- Holds a receiver's T antenna crosswise behind the tail of a quadcopter.
- Datum: midway between two standoffs, on top of the plate that they stand on; backward and up positive, in mm.
- Standoffs at x ±9.5. Their lowest 4.2 is a knurled collar, 6 across; above it they are 5 across, with another 6 mm collar at the top.
- The part is pushed down over them and rests on the plate, which ends about 4.5 behind them.
- Antenna: two tubes of 3.5 in one line across the frame, about 24 behind the standoffs. Its thin lead runs forward along the plate.
- Folded arms pass under the antenna's ends, with their top faces 3 below the datum and their inner edges about 20 from the centre line. They mustn't touch it.
- Knocks and wet grass are normal. Quantity: 500 a year.

Two prongs reach back from rings on the standoffs, each with a 3.6 mm eye at its end. They are TPU, so that a knock bends them instead of snapping them. The rings' 5.7 mm bores stretch by 0.3 mm over the collars and hold the fork down without screws.

Height is the tight point. The prongs rise behind the plate and carry the eyes 0.6 mm above the datum. The bottom of each bore is then at -1.2 mm, which leaves 1.8 mm over the folded arms. The prongs' ends hang lower, to -4.2 mm, but stay within 12 mm of the centre line, about 8 mm inside the arms.

A bridge joins the two rings and keeps the prongs in line. Under it runs a channel, 10 mm wide and 1.2 mm high, so that the lead isn't pinched against the plate.

The fork is moulded with 1° of draft and parted along its top face. The eyes lie in one line, so a single side pin forms both.

CAD program (FreeCAD, mm):

```python
"""Antenna fork. The origin is the brief's datum, but backward is -y."""

import math

import FreeCAD as App
import Part
from FreeCAD import Vector

TAIL_POST = (9.5, -93.5)
LEAD_IN = 0.4  # at the lower mouths of the bores
COLLAR_D = 6
DRAFT = 1
RING_D, GRIP_TIGHT = 8.5, 0.3  # the rings stretch over the collars: about 70 N pushes a holder on
GRIP_D = COLLAR_D - GRIP_TIGHT
LIP_D, LIP_LAND = 4.9, 0.25  # only for bores with a lip at the top; the fork's have none
FORK_T = 3.2
PRONG = [(13.6, -0.4), (10.9, -29), (6.7, -29), (8.3, -11), (5, -3), (5, 0)]
BRIDGE_Y, BRIDGE_L, CHANNEL_W, CHANNEL_H = 0.3, 3.6, 10, 1.2
FORK_TOP = [(RING_D, FORK_T), (-4.5, FORK_T), (-26, 6.4), (-28.2, 1.4)]
FORK_UNDER = [(-27, -3.4), (-22.2, -4.2), (-19.8, -0.8), (-19.5, 2.2), (-4.5, 0), (RING_D, 0)]
EYE_CENTRE, EYE_D = (-24.1, 0.6), 3.6


def grip_bores(height, lip=False):
    """Both bores of a holder, each with a lead-in below."""
    bore, neck = GRIP_D / 2, LIP_D / 2
    top = [(bore, height - LIP_LAND - bore + neck), (neck, height - LIP_LAND), (neck, height)] if lip else [(bore, height)]
    profile = [(0, 0), (bore + LEAD_IN, 0), (bore, LEAD_IN), *top, (0, height), (0, 0)]
    wire = Part.makePolygon([Vector(TAIL_POST[0] + x, 0, z) for x, z in profile])
    right = Part.Face(wire).revolve(Vector(TAIL_POST[0], 0, 0), Vector(0, 0, 1), 360)
    return right.fuse(right.mirror(Vector(0, 0, 0), Vector(1, 0, 0)))


heights = [z for _, z in FORK_TOP + FORK_UNDER]
top, deep = max(heights), max(heights) - min(heights)
inset = deep * math.tan(math.radians(DRAFT))


def drafted(outline):
    """A prism from the top down, narrowing by the draft; the outline runs anticlockwise."""
    upper = [Vector(x, y, top) for x, y in outline]
    lower = []
    for i, corner in enumerate(upper):
        before = (corner - upper[i - 1]).normalize()
        after = (upper[(i + 1) % len(upper)] - corner).normalize()
        shift = (before + after) * (inset / (1 + before.dot(after)))
        lower.append(corner + Vector(-shift.y, shift.x, -deep))
    wires = [Part.makePolygon(points + points[:1]) for points in (upper, lower)]
    return Part.makeLoft(wires, True, True)


ring = Part.makeCone(RING_D / 2 - inset, RING_D / 2, deep, Vector(TAIL_POST[0], 0, top - deep))
side = drafted(PRONG[::-1]).fuse(ring)

front, back = BRIDGE_Y + BRIDGE_L / 2, BRIDGE_Y - BRIDGE_L / 2
bridge = drafted([(-TAIL_POST[0], back), (TAIL_POST[0], back), (TAIL_POST[0], front), (-TAIL_POST[0], front)])
fork = side.multiFuse([side.mirror(Vector(0, 0, 0), Vector(1, 0, 0)), bridge]).removeSplitter()

reach = TAIL_POST[0] + RING_D
outline = [Vector(-reach, y, z) for y, z in FORK_TOP + FORK_UNDER]
profile = Part.Face(Part.makePolygon(outline + outline[:1])).extrude(Vector(2 * reach, 0, 0))
eye = Part.makeCylinder(EYE_D / 2, 2 * reach, Vector(-reach, *EYE_CENTRE), Vector(1, 0, 0))
fork = fork.common(profile.cut(eye))

channel = Part.makeBox(CHANNEL_W, 2 * RING_D, CHANNEL_H, Vector(-CHANNEL_W / 2, -RING_D, 0))
fork = fork.cut(channel).cut(grip_bores(FORK_T))

result = fork.removeSplitter()
Part.show(result)
```
